A flying wing has no tail, so upright fins at its tips must keep it straight. This is the left one. It comes off for transport and gets knocked about in a van.

Datum: the joint face at the wing's end, the leading edge there and the chord plane.
- The wing's section at the joint is 229 mm long and 13% thick. The surfaces must run on smoothly.
- Two metal pins hold the winglet. Their shanks, 10 mm thick and 30 mm long, are bonded into it square to the joint face, 30 and 90 mm aft and 1.2 mm above the chord plane.
- It may reach 100 mm outward and 420 mm up.

At 120 km/h a side gust bends it by 5.4 N m. Weight at the tip is costly. Rain and sun. 60 a year.

A moulded shell would need tools for each hand and a bonded seam through the bend. Routed from one block of structural foam, from both sides, the winglet needs neither. Paint over a hard coat protects it from rain and knocks.

It runs out 16.5 mm level with the wing, so the pins lie in thick material, then turns up through 87 degrees on a 50 mm radius. The wide bend avoids a sharp corner, where stress and drag would both gather. The blade tapers to a chord of about 100 mm, is raked aft and ends 369 mm above the chord plane.

Just above the bend the section is 214 mm long and 21 mm thick, with a modulus near 7,800 mm³: 5,400 / 7,800 = 0.7 MPa. The pins' shanks press on the foam with up to 6 × 2,700 / (10 × 30²) = 1.8 MPa. Dense structural foam, about 150 kg/m³, bears some 4 MPa.

The holes are 10.1 mm wide for a thin glue line, and end in the drill's point.

CAD program (FreeCAD, mm):

```python
"""Left winglet. The joint face is x = 0, and outward is -x; y points aft, with the leading edge at the joint at y = 806; z points up from the chord plane."""

import math
import FreeCAD as App
import Part
from FreeCAD import Vector

GLUE = 0.1
SKIN = 0.6
TIP_FOIL = (806, 229, 0.13, 0.13, 0.5)
TIP_PIN_Y = 836
TIP_PIN_PITCH = 60
TIP_PIN_Z = 1.2
TIP_SHANK_D, TIP_PIN_OUT, TIP_HOLE_POINT = 10, 30, 3  # the pin's shank, bonded into a drilled hole in the winglet
WINGLET_RUN, WINGLET_BEND, WINGLET_TURN, WINGLET_EDGE = 16.5, 50, 87, 0.5
WINGLET = [(0, TIP_FOIL[0], sum(TIP_FOIL[:2]), *TIP_FOIL[2:4]), (48, 824, 1046, 0.125, 0.06), (92, 856, 1070, 0.1, 0), (200, 956, 1130, 0.088, 0), (396, 1137, 1238, 0.08, 0)]
WINGLET_BEVEL = 0.08  # the trailing edge's face stands upright on the router
WINGLET_TIP = [(402, 1144, 1241, 0.072, 0), (406, 1156, 1243, 0.06, 0), (414, 1236, 1248, 0.06, 0)]  # it is raked up to the trailing edge
UPPER, LOWER = 1, -1


def sin(degrees):
    return math.sin(math.radians(degrees))


def cos(degrees):
    return math.cos(math.radians(degrees))


def steps(start, end, count):
    return [start + (end - start) * k / count for k in range(count + 1)]


def row_at(rows, at):
    """The row between the given ones, on curves that never overshoot them."""
    rates = [[(v - u) / (b[0] - a[0]) for u, v in zip(a, b)] for a, b in zip(rows, rows[1:])]
    slopes = [rates[0], *([2 * p * q / (p + q) if p * q > 0 else 0 for p, q in zip(a, b)] for a, b in zip(rates, rates[1:])), rates[-1]]
    k = min(max(sum(r[0] <= at for r in rows) - 1, 0), len(rows) - 2)
    h = rows[k + 1][0] - rows[k][0]
    t = (at - rows[k][0]) / h
    return [(1 + 2 * t) * (1 - t) ** 2 * a + t * (1 - t) ** 2 * h * p + t * t * (3 - 2 * t) * b + t * t * (t - 1) * h * q
            for a, b, p, q in zip(rows[k], rows[k + 1], slopes[k], slopes[k + 1])][1:]


def foil(section, u, face, edge):
    """y and z on a wing section: NACA four-digit thickness on a reflexed camber line. u runs from 0 to 1 as the root of the chord's share."""
    lead, chord, thick, camber, reflex = section
    s = u * u
    half = 5 * thick * (0.2969 * u - 0.126 * s - 0.3516 * s ** 2 + 0.2843 * s ** 3 - 0.1036 * s ** 4)
    return lead + chord * s, chord * (camber * s * (1 - s) * (1 - s / reflex) + face * half) + face * edge * s


def spline(points):
    curve = Part.BSplineCurve()
    curve.interpolate(Points=points, Parameters=[float(k) for k in range(len(points))])
    return curve.toShape()


def wing_loop(upper, lower):
    """A closed section from its two faces, each from the leading edge aft; the trailing edge is square."""
    tail = Part.LineSegment(upper[-1], lower[-1]).toShape()
    return Part.Wire([spline(upper), tail, spline([upper[0], *lower[1:]])])


def winglet_at(along, u, face, row=None):
    """A point on the right winglet's section, which stands square to the winglet so far from the joint."""
    lead, trail, thick, camber = row or row_at(WINGLET, along)
    edge = WINGLET_EDGE + (SKIN + 0.3 - WINGLET_EDGE) * camber / TIP_FOIL[3]
    y, z = foil((lead, trail - lead - face * WINGLET_BEVEL, thick, camber, TIP_FOIL[4]), u, face, edge)
    turn = min(math.degrees(max(along - WINGLET_RUN, 0) / WINGLET_BEND), WINGLET_TURN)
    beyond = along - WINGLET_RUN - WINGLET_BEND * math.radians(turn)
    return Vector(WINGLET_RUN + (WINGLET_BEND - z) * sin(turn) + beyond * cos(turn),
                  y,
                  WINGLET_BEND - (WINGLET_BEND - z) * cos(turn) + beyond * sin(turn))


def winglet_loop(along, *row):
    return wing_loop(*([winglet_at(along, u, face, row) for u in steps(0, 1, 16)] for face in (UPPER, LOWER)))


def winglet_body():
    skin = [winglet_loop(along) for along in steps(0, WINGLET[-1][0], 33)]
    tip = [skin[-1], *(winglet_loop(*row) for row in WINGLET_TIP)]
    faces = Part.makeLoft(skin, False, False, False, 8).Faces
    for start, end in zip(tip, tip[1:]):
        faces += Part.makeLoft([start, end], False, True).Faces

    # the trailing edge is straight along the tip's first two lofts, so it is one flat face there
    rows = [WINGLET[-1], *WINGLET_TIP[:2]]
    corners = [winglet_at(row[0], 1, UPPER, row[1:]) for row in rows]
    corners += [winglet_at(row[0], 1, LOWER, row[1:]) for row in reversed(rows)]
    faces = [f for f in faces if not rows[0][2] < f.CenterOfMass.y < rows[-1][2]]
    faces.append(Part.Face(Part.makePolygon(corners + corners[:1])))

    shell = Part.makeCompound([Part.Face(skin[0]), Part.Face(tip[-1]), *faces])
    shell.sewShape(1e-4)
    solid = Part.Solid(shell.Shells[0])
    if solid.Volume < 0:
        solid.reverse()
    return solid


OUT = Vector(1, 0, 0)
WINGLET_PINS = [Vector(0, TIP_PIN_Y + k * TIP_PIN_PITCH, TIP_PIN_Z) for k in (0, 1)]


def make_right_winglet():
    winglet = winglet_body()
    radius = (TIP_SHANK_D + GLUE) / 2
    for pin in WINGLET_PINS:
        hole = Part.makeCylinder(radius, TIP_PIN_OUT + 1, pin - OUT, OUT)
        point = Part.makeCone(radius, 0, TIP_HOLE_POINT, pin + OUT * TIP_PIN_OUT, OUT)
        winglet = winglet.cut(hole.fuse(point))
    return winglet


piece = make_right_winglet()

result = piece.mirror(Vector(0, 0, 0), Vector(1, 0, 0))
Part.show(result)
```
